- Purpose: gives the filler of a 16 L spray tank a screw thread and a sealing rim.
- Datum: the cut end of the tank's neck, on its axis, z outward.
- Tank neck: rotomoulded HDPE tube, 102 mm outside, 96 inside, straight and free for 14 mm below its end. Rotomoulding cannot hold a thread's tolerance.
- Cap: internal thread M106 x 3. Screwed home, its mouth is at z = 3 and the underside of its flat gasket at z = 18.5. The gasket is 2.5 mm thick, 92 inside and 105 outside.
- The clear opening must stay 96 mm.
- The joint to the tank must be tight for good, with no crevice that can't be rinsed from inside.
- Cap closed by hand with about 2 N m, several times a day; pesticides, sun.
- Quantity: 1,500 a year.

Only HDPE welds well to an HDPE tank, so the ring is moulded in it. The thread is then turned, which avoids slides in the mould at 1,500 a year.

The ring stands on the neck's cut end with a 2 mm ledge. A skirt, 3.4 mm thick, reaches 11 mm down the outside; it centres the ring and adds weld area. Inside, the bore runs from 98 to 97.4 mm, so the tank's own 96 mm stays the narrowest place.

The M106 x 3 thread is 11 mm long. Below it, a groove 4.5 mm wide gives the threading tool room to run out. About 2.4 mm of wall is left under the thread's root.

The rim is 3.3 mm wide at z = 19. With the cap home it presses 0.5 mm into the gasket, a fifth of its thickness. On solid rubber, 2 N m won't bring the cap home: at a friction of 0.2 it gives about 90 N, or 0.085 MPa on the rim's 1,040 mm², and rubber of 50 Shore A needs some 0.6 MPa. The cap's designer is therefore asked for a gasket of soft closed-cell EPDM sponge, of the same size, that yields by a fifth at 0.035 MPa or less. That takes about 0.8 N m, and 1.6 N m where a dry gasket and thread double the friction. The skirt's shoulder is at z = 2.5, half a millimetre below the cap's mouth, so the cap seats on its gasket first; a harder turn ends on the shoulder, with the sponge pressed by 1 mm, two fifths of its thickness.

The model, in CadQuery:

```python
"""Filler neck. The threaded ring that is welded onto the tank's neck. Here z = 0 lies 24 mm above the neck's cut end."""

import cadquery as cq

NECK_D = 102
NECK_TOP = -24
CAP_THREAD = 106
NECK_STEP = -21.5
NECK_THREAD = -17
NECK_RIM = -5


def about_z(profile):
    """Half a section (radius, z), to revolve."""
    return cq.Workplane("XZ").polyline(profile).close()


r = CAP_THREAD / 2
neck = about_z([
    (49, NECK_TOP), (NECK_D / 2, NECK_TOP), (NECK_D / 2 + 0.2, NECK_TOP - 11), (54.6, NECK_TOP - 11),
    (54.4, NECK_STEP), (r - 2, NECK_STEP), (r - 2, NECK_THREAD),
    (r, NECK_THREAD), (r, NECK_RIM - 1), (r - 1, NECK_RIM), (48.7, NECK_RIM),
]).revolve(360, (0, 0), (0, 1))

result = neck
```
